An X-ray detector moves along its beam on two profile rails. The rails travel with the detector; their four carriages and the ball nut stay on the C-arm. This part joins those five to the arm's bracket. Datum: the middle of the four carriages, on their top faces.

- Carriages: centres at ±50 mm along the slide and ±59 mm across, 44 mm wide, four M5 each at ±18 and ±16 mm.
- Ball nut: same height, centre at −33 mm along, four M5 at ±14 and ±12 mm.
- Bracket: two 12.7 mm aluminium ribs, welded on from the other side, from 23 to 36 mm either side of the middle and from −85 to +82 mm along.
- Load: 32 kg in any attitude, up to 110 N m. The drive pushes 1,400 N; its brake holds 4,200 N.
- A housing slot 174 mm wide slides past.
- 120 a year.

Carriages and nut share one plane, so one flat plate can take all five. It must also weld to aluminium ribs, which settles 6061-T6. The blank is plasma cut, 176 × 170 mm and 15.9 mm thick, and clears the housing slot by 2 mm a side.

After welding, the underside is milled 3.2 mm deep, which removes distortion and leaves 12.7 mm. The cut stops 4 mm short of one long edge. The ledge left there is the datum that one row of carriages is pushed against, so they line up with their rails.

Twenty countersunk M5 holes open on the rib side. Their heads lie on both sides of each rib, so a key reaches every screw, provided that the welds stay clear of them. Outside the ribs the heads start only 1.7 mm from the rib's face, and a fillet that ran through would fill eight countersinks. There the weld must be laid in stitches between the heads: one of 45 mm and two of 17 mm a rib. Inside, 5.4 mm is free, enough for a 4 mm fillet. The 110 N m splits into 110 / 0.1 / 2 = 550 N a carriage. The brake's 4,200 N puts 1,050 N on each nut screw.

The model, in FreeCAD:

```python
"""Lift saddle. x runs along the slide, y across it, and the ribs' side looks up.
The datum, the middle of the four carriages on their top faces, lies at x = -112, y = 0, z = 30."""

import FreeCAD as App
import Part
from FreeCAD import Vector

T13 = 12.7
T16 = 15.88
CLEAR = {3: 3.4, 4: 4.5, 5: 5.5, 6: 6.6, 8: 9, 12: 13.5}


def grid(dx, dy, x=0, y=0):
    return [(x + i * dx, y + j * dy) for i in (-1, 1) for j in (-1, 1)]


PILOT_PLAY = 0.02
GUIDE = {20: (20, 17.5, 44, 77, 30, 5, (18, 16)), 25: (23, 22, 48, 84, 36, 6, (17.5, 17.5))}
SLIDE_HALF = 85
RAIL_Y = 59
GAP = 30
LEDGE = T16 - T13
NUT_SCREWS = grid(14, 12)
FRONTAL_LIFT = dict(blocks=(-162, -62), nut=-145)


def turned(profile):
    """The solid that corners (r, z) sweep about z."""
    points = [Vector(r, 0, z) for r, z in profile]
    face = Part.Face(Part.makePolygon(points + points[:1]))
    return face.revolve(Vector(0, 0, 0), Vector(0, 0, 1), 360)


def countersink(part, z, points, size, depth):
    """For ISO 10642 heads."""
    rim, r = 1.12 * size, CLEAR[size] / 2
    tool = turned([(0, 0), (rim, 0), (r, r - rim), (r, -depth), (0, -depth)])
    return part.cut([tool.translated(Vector(x, y, z)) for x, y in points])


def land(part, x0, x1, y0, y1, z, depth):
    """A straight seat that runs out at x0 and x1; its flank is the datum edge."""
    return part.cut(Part.makeBox(x1 - x0, y1 - y0, depth, Vector(x0, y0, z)))


def block_screws(size, x, y):
    return grid(*GUIDE[size][6], x, y)


def slide_screws(slide):
    return [p for x in slide["blocks"] for y in (-RAIL_Y, RAIL_Y) for p in block_screws(20, x, y)] + [(slide["nut"] + x, y) for x, y in NUT_SCREWS]


slide = FRONTAL_LIFT

x0, x1 = slide["blocks"][0] - 38, max(slide["blocks"][1] + 38, slide["nut"] + 26)
part = Part.makeBox(x1 - x0, 2 * SLIDE_HALF, LEDGE + T13, Vector(x0, -SLIDE_HALF, GAP - LEDGE))
part = land(part, x0, x1, -(RAIL_Y + GUIDE[20][2] / 2 + PILOT_PLAY), SLIDE_HALF + 2, GAP - LEDGE, LEDGE)
part = countersink(part, GAP + T13, slide_screws(slide), 5, T16)

result = part
Part.show(result)
```
